An encoder on the back of a motor needs a cover that keeps splashes off its circuit board and carries its cable receptacle. The encoder's base is an octagon, an 84 mm square with its corners cut to leave sides of 57 mm, with a rim of 75.1 mm, 3 mm high, that enters the cover; a thin gasket lies between. M3 screws go into the base on a 92 mm circle at 37.5° and every 90°. On the same circle, at 52.5° and every 90°, are M4 heads with 7.6 mm washers, which fitters must reach with the cover on. Angles count counterclockwise from the horizontal, seen from the motor's shaft end. Board and screws extend 25.4 mm back from the joint. The receptacle faces up, 18 mm back and 41 mm above the axis; its flange is 24 mm square, with M3 screws 17.5 mm apart and a 12 mm tail. Yearly need: 2,500.

A thin closed shell with a flange suits pressure die casting in A380, drawn off the open face. The wall is 2.5 mm. Draft is 1° outside and 1.8° inside, where the metal shrinks onto the core.

The bore is 75.5 mm, 0.2 mm a side over the base's rim, which centres the cup. At 30 mm long it leaves 2.1 mm behind the board's screws. The flange follows the octagon and is 6.5 mm thick. Four open notches, 8.4 mm wide, leave the M4 heads free, so encoder and cup come off together.

The receptacle sits on a pad milled at 41 mm, with a 13 mm hole for its tail. Under the pad the inside is flat at 34 mm, which leaves 7 mm of metal. The M3 threads can so end blind, and no water follows them. Tumbling breaks the edges before painting.

The part in CadQuery (millimetres):

```python
"""Encoder cup. The joint lies at z = 0, the cup runs back along -z, and y points up.

Names that end in _AT are stations along the motor's axis, counted from its mounting face.
"""

import math
import cadquery as cq

GASKET_T = 0.5  # thickness of the gasket sheet
SQUEEZED = 0.4  # the gap that a rubber gasket is tightened to
DIE_DRAFT = 1
CLEAR = {3: 3.4, 4: 4.5, 5: 5.5, 8: 9}
TAP_DRILL = {3: 2.5, 4: 3.3, 5: 4.2, 8: 6.8, 12: 10.5}
POINT = 140  # drill point
CASE_L, RING_W, SHIELD_L, FRAME_L, TERMINAL_L, HOUSING_L = 82, 32, 50.5, 49.5, 28, 29.5
PAD_H, BASE_T, CUP_L = 6.5, 6.5, 30
RING_AT = -CASE_L - GASKET_T - RING_W / 2
SHIELD_AT = RING_AT - RING_W / 2 - GASKET_T
FRAME_AT = SHIELD_AT - SHIELD_L
TERMINAL_AT = FRAME_AT - FRAME_L
HOUSING_AT = TERMINAL_AT - TERMINAL_L
REAR_AT = HOUSING_AT - HOUSING_L
BASE_AT = REAR_AT - PAD_H - SQUEEZED
CUP_AT = BASE_AT - BASE_T - SQUEEZED
ENCODER_PLUG_AT, ENCODER_PAD_H = CUP_AT - 18, 41
SMALL_HOLES = 17.5
SMALL_BORE = 13
SHORT_TAP = (3, 4.8, 6)
OCTAGON_W, OCTAGON_FLAT, ENCODER_CIRCLE, BASE_SCREW_ANGLE, CUP_SCREW_ANGLE = 84, 57, 92, 52.5, 37.5
CUP_D, CUP_WALL, CUP_EDGE, CUP_ROOT, CUP_FLANGE_T, CUP_PAD_W = 80.5, 2.5, 3, 1.2, 6.5, 25
CUP_BORE, CUP_PAD_Z = CUP_D - 2 * CUP_WALL, 1.5 - CUP_FLANGE_T


def drafted(profile, depth, taper):
    """A solid that runs down from a closed profile and narrows by the taper."""
    start = profile.val()
    end = start.offset2D(-depth * math.tan(math.radians(taper)), "intersection")[0]
    return cq.Workplane(obj=cq.Solid.makeLoft([start, end.moved(cq.Location((0, 0, -depth)))]))


def cone(d):
    return d / 2 / math.tan(math.radians(POINT / 2))


def tapped(thread, depth, core_depth):
    """A blind tapped hole, down from z = 0."""
    core = TAP_DRILL[thread]
    return (
        cq.Workplane("XZ")
        .polyline([
            (0, 0), (thread / 2, 0), (thread / 2, -depth), (core / 2, -depth),
            (core / 2, -core_depth), (0, -core_depth - cone(core)),
        ])
        .close()
        .revolve(360, (0, 0), (0, 1))
    )


def top(side, height, z):
    """The plane of a pad on top of a housing."""
    return cq.Plane(origin=(side, height, z), xDir=(0, 0, 1), normal=(0, 1, 0))


def quarters(points):
    return [(x * c - y * s, x * s + y * c) for c, s in ((1, 0), (0, 1), (-1, 0), (0, -1)) for x, y in points]


def octagon():
    half, flat = OCTAGON_W / 2, OCTAGON_FLAT / 2
    wire = cq.Wire.makePolygon(quarters([(half, flat), (flat, half)]), close=True)
    return cq.Workplane(obj=wire.fillet2D(2, wire.Vertices()))


def notched_flange(circle, count, angle, width):
    """The flange, with notches that run outward from a circle of screws."""
    flange = drafted(octagon(), CUP_FLANGE_T, DIE_DRAFT)
    notch = drafted(
        cq.Workplane().center(circle / 2 + width, 0).slot2D(3 * width, width), CUP_FLANGE_T, -DIE_DRAFT
    )
    for i in range(count):
        flange = flange.cut(notch.rotate((0, 0, 0), (0, 0, 1), angle + i * 360 / count))
    return flange


def root():
    """The ring that rounds the corner between the cup and its flange."""
    wall = CUP_D / 2 - CUP_FLANGE_T * math.tan(math.radians(DIE_DRAFT))
    r, z = wall - 0.025, -CUP_FLANGE_T
    bend = CUP_ROOT * (1 - math.sqrt(0.5))
    return (
        cq.Workplane("XZ")
        .moveTo(wall - 1, z - CUP_ROOT - 0.1)
        .lineTo(r, z - CUP_ROOT - 0.1)
        .lineTo(r, z - CUP_ROOT)
        .threePointArc((r + bend, z - bend), (r + CUP_ROOT, z))
        .lineTo(wall + CUP_ROOT + 0.05, z)
        .lineTo(wall + CUP_ROOT + 0.05, z + 1)
        .lineTo(wall - 1, z + 1)
        .close()
        .revolve(360, (0, 0), (0, 1))
    )


def cup_casting():
    """The encoder cup without its holes."""
    skin = drafted(cq.Workplane().circle(CUP_D / 2), CUP_L, DIE_DRAFT).faces("<Z").edges().fillet(CUP_EDGE)
    pad_top = OCTAGON_W / 2 - 0.1
    pad = drafted(cq.Workplane().center(0, pad_top / 2).rect(CUP_PAD_W + 1, pad_top), CUP_L, DIE_DRAFT)
    bore = drafted(cq.Workplane().circle(CUP_BORE / 2), 4, 1.8)

    # the room behind the bore is flat under the pad
    room_r = CUP_BORE / 2 - 4 * math.tan(math.radians(1.8))
    flat = ENCODER_PAD_H - 7
    half = math.sqrt(room_r**2 - flat**2)
    room = drafted(
        cq.Workplane(origin=(0, 0, -4)).moveTo(-half, flat).threePointArc((0, -room_r), (half, flat)).close(),
        CUP_L - CUP_WALL - 4,
        1.8,
    )
    room = room.faces("<Z").edges().fillet(1.5)

    return (
        skin.union(pad)
        .union(notched_flange(ENCODER_CIRCLE, 4, BASE_SCREW_ANGLE, 8.4))
        .union(root())
        .cut(bore)
        .cut(room)
    )


pad_face = cq.Workplane(origin=(0, ENCODER_PAD_H, CUP_PAD_Z - CUP_L)).box(
    CUP_D, 5, CUP_L, centered=(True, False, False)
)
screws = (
    cq.Workplane()
    .polarArray(ENCODER_CIRCLE / 2, CUP_SCREW_ANGLE, 360, 4)
    .circle(CLEAR[3] / 2)
    .extrude(-CUP_L)
)
plug = top(0, ENCODER_PAD_H, ENCODER_PLUG_AT - CUP_AT)
plug_bore = cq.Workplane(plug).circle(SMALL_BORE / 2).extrude(-12)
tap = tapped(*SHORT_TAP).val()
plug_taps = (
    cq.Workplane(plug)
    .rarray(SMALL_HOLES, SMALL_HOLES, 2, 2)
    .eachpoint(lambda loc: tap.moved(loc), True)
)

result = cup_casting().cut(pad_face).cut(screws).cut(plug_bore).cut(plug_taps)
```
